- Joins a camera gimbal to the two payload rails of a drone.
- Measured from the plate's centre, four rail clamps offer flat seats from above, with M2.5 threads at x = ±49.5 and ±59.5, y = ±53 mm. A step in each clamp limits the plate to x = ±65 there.
- Gimbals of several makes bolt on below with M2.5 screws, at various spacings, or are strapped.
- A lead with a 16 × 8 mm plug must pass through the middle.
- Load: 6.2 kg hanging, 91 N in a hard landing.
- Outdoors, dry; often refitted by hirers.
- 2,000 a year; every gram counts.

With four supports at the corners and the load between them, a thin flat sheet will do: 1.5 mm of 6061, cut by laser with all its holes. It survives repeated screwing and shows a bend.

It measures 127 × 122 mm, and its sides stay 1.5 mm inside the clamps' steps. Eight 2.9 mm holes take the clamp screws, two at each corner.

For 91 N bolted 20 mm from the centre line, the bending is 45.5 × 33 = 1,500 N mm on each side. The weakest section is at y = 0, where the centre hole and slots leave 38 mm of width, with a section modulus of 14 mm³. The stress there is near 105 MPa, under half of what 6061 bears.

Sixteen more 2.9 mm holes offer a choice of gimbal spacings, and two slots and two windows take straps. The 30 mm centre hole passes the plug. Edges are scalloped between the corners to save weight.

The part in CadQuery (millimetres):

```python
"""Gimbal plate."""

import cadquery as cq

CLEAR = {2.5: 2.9, 3: 3.4, 4: 4.5}
RAIL_X = 82.5
SHELF_T = 1.5
GIMBAL_SPAN = 106
GIMBAL_SCREWS = (-23, -33)
GIMBAL_HOLES = [(i * (RAIL_X + x), j * GIMBAL_SPAN / 2) for i in (1, -1) for j in (1, -1) for x in GIMBAL_SCREWS]


def outline(corners):
    """A polygon through corners (x, y) or (x, y, radius), taken anticlockwise."""
    wire = cq.Wire.makePolygon([cq.Vector(*c[:2]) for c in corners], close=True)
    face = cq.Face.makeFromWires(wire)
    for x, y, r in (c for c in corners if len(c) == 3):
        corner = min(face.Vertices(), key=lambda v: (v.Center() - cq.Vector(x, y)).Length)
        face = face.fillet2D(r, [corner])
    return face.outerWire()


def both_sides(half):
    """The corners of a symmetric outline from those of its right half."""
    return [*half, *((-c[0], *c[1:]) for c in reversed(half))]


edge = GIMBAL_SPAN / 2
quarter = [(56, 8, 10), (60, 22, 10), (56, 40, 6), (63.5, edge - 5, 2), (63.5, edge + 8, 3), (44, edge + 8, 8), (32, edge + 5, 12), (20, edge + 8, 12)]
holes = [(i * x, j * y) for x, y in ((20, 46), (34, 32), (23, 20), (49, 20)) for i in (1, -1) for j in (1, -1)]

result = (
    cq.Workplane("XY")
    .add(outline(both_sides([*((x, -y, r) for x, y, r in reversed(quarter)), *quarter])))
    .toPending()
    .extrude(SHELF_T)
    .faces(">Z")
    .workplane()
    .circle(15)
    .rarray(70, 1, 2, 1)
    .slot2D(22, 6)
    .cutThruAll()
    .faces(">Z")
    .workplane()
    .rarray(1, 70, 1, 2)
    .placeSketch(cq.Sketch().rect(11, 19).vertices().fillet(2))
    .cutThruAll()
    .faces(">Z")
    .workplane()
    .pushPoints([*GIMBAL_HOLES, *holes])
    .hole(CLEAR[2.5])
)
```
